One rear corner of a robot's chassis is left open between two plastic skirts and needs a black closing piece.

Datum: the vertical edge where the two frames' outer faces meet, at deck level. The end frame runs along +x at y = 0, the side frame along +y at x = 0; outside is negative.

- Tapped M3 holes: in the end frame at x = 19, in the side frame at y = 26, both at z = 60.
- The end skirt begins at x = 1.4, the side skirt at y = 42.7. Both faces stand 44 out from the frames and span z = -9 to 20.
- A light cover begins at x = 38 on the end frame.
- The deck's edge stands 14 out from the side frame and 12 out from the end frame, at z = -5 to 0.
- Safety scanner beams pass at z = 33, only 6 outside the frames. Nothing may block them.
- Occasional knocks from shoes; dry indoor use.
- 20 a year.

With 20 a year and a shape that wraps a corner, I have it sintered in PA12 and dyed black: no tool, no draft, and tough under a shoe.

The lower part is a hollow shell with 3 mm walls, open below and towards the skirts. The deck's edge has room inside it. It stands 42 mm out from both frames, 2 mm behind the skirts' faces, and turns the corner with a 40 mm radius. It spans z = -11 to 24, so it overlaps the skirts' height a little and stays 9 mm under the beams.

The screws lie above the beams, so only something thin may pass them. A 2 mm angle rises flat against the frames to z = 66. With a low screw head it stays under 4 mm. It runs 37 mm along the end frame, 1 mm short of the light cover, and 41 mm along the side. Two 3.4 mm holes take the screws.

CAD program (CadQuery, mm):

```python
"""Corner cap. Closes a corner that has no scanner. Its origin is the corner of the frames, at deck height."""

import cadquery as cq

CLEAR = {3: 3.4, 4: 4.5, 5: 5.5, 6: 6.6, 8: 9, 10: 11, 12: 13}  # clearance holes by thread
WALL = 3  # of the shell, sintered PA12
SKIRT_TOP = 180
WING_Z = 151
END_SKIRT_Y = 422
SIDE_SKIRT_X = 268
SIDE_WING = 333
LIGHT_SCREW_Z = 220
END_LIGHT_L = 336
END_LIGHT_X = -18
CAP_SCREW_X = -205
CAP_SCREW_Y = -352
DECK_T = 5
PLATE = 3
DECK_Z = 155
DECK_TOP = DECK_Z + DECK_T
FRAME_X = 221
FRAME_Y = 375

CORNER = "|Z and <(1,1,0)"  # the upright edge at the outer corner

x, y = FRAME_X + PLATE, FRAME_Y + PLATE
out_x, out_y, back = x - SIDE_SKIRT_X + 2, y - END_SKIRT_Y + 2, y - SIDE_WING - 4
low, top = WING_Z - 2 - DECK_TOP, SKIRT_TOP + 4 - DECK_TOP

cap = (
    cq.Workplane("XY", origin=(out_x, out_y, low))
    .rect(-out_x, back - out_y, centered=False)
    .extrude(top - low)
    .edges(CORNER)
    .fillet(40)
)
cavity = (
    cq.Workplane("XY", origin=(out_x + WALL, out_y + WALL, low))
    .rect(-out_x - WALL, back - out_y - WALL, centered=False)
    .extrude(top - low - WALL)
    .edges(CORNER)
    .fillet(40 - WALL)
)

reach = x + END_LIGHT_X - END_LIGHT_L / 2 - 1
flange = (
    cq.Workplane("XY", origin=(0, 0, top - WALL))
    .polyline([(0, 0), (0, back), (-2, back), (-2, -2), (reach, -2), (reach, 0)])
    .close()
    .extrude(LIGHT_SCREW_Z + 6 - DECK_TOP - top + WALL)
    .edges(CORNER)
    .fillet(2)
)

screw_z = LIGHT_SCREW_Z - DECK_TOP
end_hole = cq.Workplane("XZ", origin=(x + CAP_SCREW_X, 0, screw_z)).circle(CLEAR[3] / 2).extrude(8, both=True)
side_hole = cq.Workplane("YZ", origin=(0, y + CAP_SCREW_Y, screw_z)).circle(CLEAR[3] / 2).extrude(8, both=True)

result = cap.cut(cavity).union(flange).cut(end_hole).cut(side_hole)
```
